- This part is the last mechanical limit of a robot's base rotation. It hangs under the turning shoulder and strikes a fixed aluminium lug.
- Datum: the shoulder's underside, at radius 81 mm from the turning axis.
- Above: a cast aluminium boss 31 mm deep, to be bored to suit.
- Below: the lug's top edge is 20 mm down, and its plinth 31 mm down.
- Sideways: free room from radius 71 to 89.5 mm. A soft sleeve, 2 mm thick, goes round the lower end.
- Drive at its peak: 3.5 kN, centred 24.5 mm down; no lasting bend allowed.
- Runaway: 160 J to be absorbed within 60° of bend, or it slips off the lug. The force on lug and boss must stay under 18 kN. The part may then be scrapped.
- 300 a year, plus spares.

The pin has to be strong enough for the drive and weak enough to spare the castings. I use 20 mm round bar of 42CrMo4, bought quenched and tempered to 1,000–1,200 MPa with at least 750 MPa yield; bar of 16 mm or less comes stronger. It is turned, blackened and not hardened further, so that it bends and does not snap.

At 12 mm the drive's peak gives 85 N m / 170 mm³ = 500 MPa. A 10 mm pin would see 865 MPa and yield.

In a runaway the plastic moment is 288 mm³ × 750 = 216 N m. It absorbs 160 J in 0.74 rad, or 42°. The strongest bar pushes the lug with 288 × 1,200 / 20 = 17.3 kN, just inside the limit. A 16 mm pin would push with at least 25.6 kN.

The length is 60 mm: 31 in the boss and 29 below it, 2 mm clear of the plinth. The diameter is 12.04 mm, for a press fit in a 12 mm reamed bore.

The model, in CadQuery:

```python
"""J1 stop pin. It stands on z = 0 with its lower end, which meets the lug; the shoulder's underside is at z = 29."""

import cadquery as cq

STOP_D = 12
STOP_L = 60
STOP_PRESS = 0.04
EDGE = 0.3

result = (
    cq.Workplane("XY")
    .circle((STOP_D + STOP_PRESS) / 2)
    .extrude(STOP_L)
    .faces("<Z or >Z")
    .edges()
    .chamfer(EDGE)
)
```
